- Stops a robot's vertical shaft at each end of its stroke. One part number serves both ends: 1,000 a year.
- Shaft: Ø20 h7, hardened, with ball grooves. It must not be drilled, and the lower collar's height is set at assembly.
- Buffer: a polyurethane ring, Ø40 outside, held by three M3 screws on a 30 mm circle that reach 5 mm into the collar. It sits on the lower face of the upper collar and on the upper face of the lower one.
- The shaft's top has a snap ring of 2 mm wire, 22 mm outside, centred 2.5 mm below the end. The upper collar ends level with the shaft, must bear up against this ring, and must keep it from springing out.
- Load: 750 N along the shaft from the drive; a falling 5 kg load at the top.
- Dry workshop.

A height that is set at assembly, on a shaft that cannot be drilled, calls for a clamp. The collar is turned from 6061-T6, 40 mm across to back the whole buffer and 12 mm thick, then drilled, tapped, slit and anodised. A 1.5 mm slit on one side is closed by an M4 screw 15 mm from the axis, which leaves 2.75 mm between its hole and the bore.

One face has a recess, Ø22.1 and 3.5 mm deep. At the shaft's top it closes round the snap ring, and its floor bears on the wire, so a falling load does not rely on friction. The lower collar has only its clamp, whose grip at 750 N must be tested.

The three M3 threads go right through, so the buffer fits on either face and one part serves both ends.

The part in build123d (millimetres):

```python
"""Collar, drawn upside down: z = 0 is its top, with the snap ring's recess, and z runs down the shaft."""

import math
from build123d import *

def ring(r, count, start=0.0, x=0.0):
    """Points evenly spaced on a circle about (x, 0)."""
    turns = [math.radians(start + 360 * k / count) for k in range(count)]
    return [(x + r * math.cos(a), r * math.sin(a)) for a in turns]


CLEAR = {3: 3.4, 4: 4.5, 5: 5.5, 6: 6.6, 8: 9}
COUNTERBORE = {3: 6.2, 4: 7.5, 8: 13.25}
SHAFT_D = 20
SNAP_WIRE, SNAP_BELOW, SNAP_SEAT_D = 2, 2.5, 22.1  # a DIN 7993 ring under the shaft's top, shut in by the upper collar
COLLAR_D = 40
COLLAR_H = 12
COLLAR_CHAMFER = 0.3
COLLAR_SLIT = 1.5
CLAMP_X, CLAMP_SEAT = 15, 7.5
BUFFER_SCREWS = ring(15, 3, 60)
DOWN = (Align.CENTER, Align.CENTER, Align.MAX)
CENTRE = [(0, 0)]


def facing(z, up):
    """A face at height z, into which holes go upward or downward."""
    return Plane((0, 0, z), x_dir=(1, 0, 0), z_dir=(0, 0, -1 if up else 1))


def spots(face, points):
    """Places on a face; a face that looks down keeps the points' x and y."""
    flip = -1 if face.z_dir.Z < -0.5 else 1
    return Locations(*[face.location * Pos(x, flip * y) for x, y in points])


def sink(face, points, d, depth, lead=0.0):
    """Round holes into a face, with a lead-in if a part slides in."""
    with spots(face, points):
        Cylinder(d / 2, depth, align=DOWN, mode=Mode.SUBTRACT)
        if lead:
            Cone(d / 2, d / 2 + lead, lead, align=DOWN, mode=Mode.SUBTRACT)


def section(*outline):
    """A half section (radius, height) to revolve about z."""
    with BuildSketch(Plane.XZ) as s:
        Polygon(*outline, align=None)
    return s.sketch


SNAP_SEAT_H = SNAP_BELOW + SNAP_WIRE / 2

r, bore, seat, c = COLLAR_D / 2, SHAFT_D / 2, SNAP_SEAT_D / 2, COLLAR_CHAMFER
across = Plane((CLAMP_X, 0, COLLAR_H / 2), x_dir=(1, 0, 0), z_dir=(0, -1, 0))
with BuildPart() as p:
    revolve(section((seat + c, 0), (r - c, 0), (r, c), (r, COLLAR_H - c), (r - c, COLLAR_H), (bore + c, COLLAR_H), (bore, COLLAR_H - c), (bore, SNAP_SEAT_H), (seat, SNAP_SEAT_H), (seat, c)), Axis.Z)
    Box(r + 1, COLLAR_SLIT, COLLAR_H, align=(Align.MIN, Align.CENTER, Align.MIN), mode=Mode.SUBTRACT)
    sink(across.offset(r), CENTRE, COUNTERBORE[4], r - CLAMP_SEAT)
    sink(across.offset(r), CENTRE, CLEAR[4], r)
    sink(across, CENTRE, 4, r)
    sink(facing(COLLAR_H, False), BUFFER_SCREWS, 3, COLLAR_H)

result = p.part
```
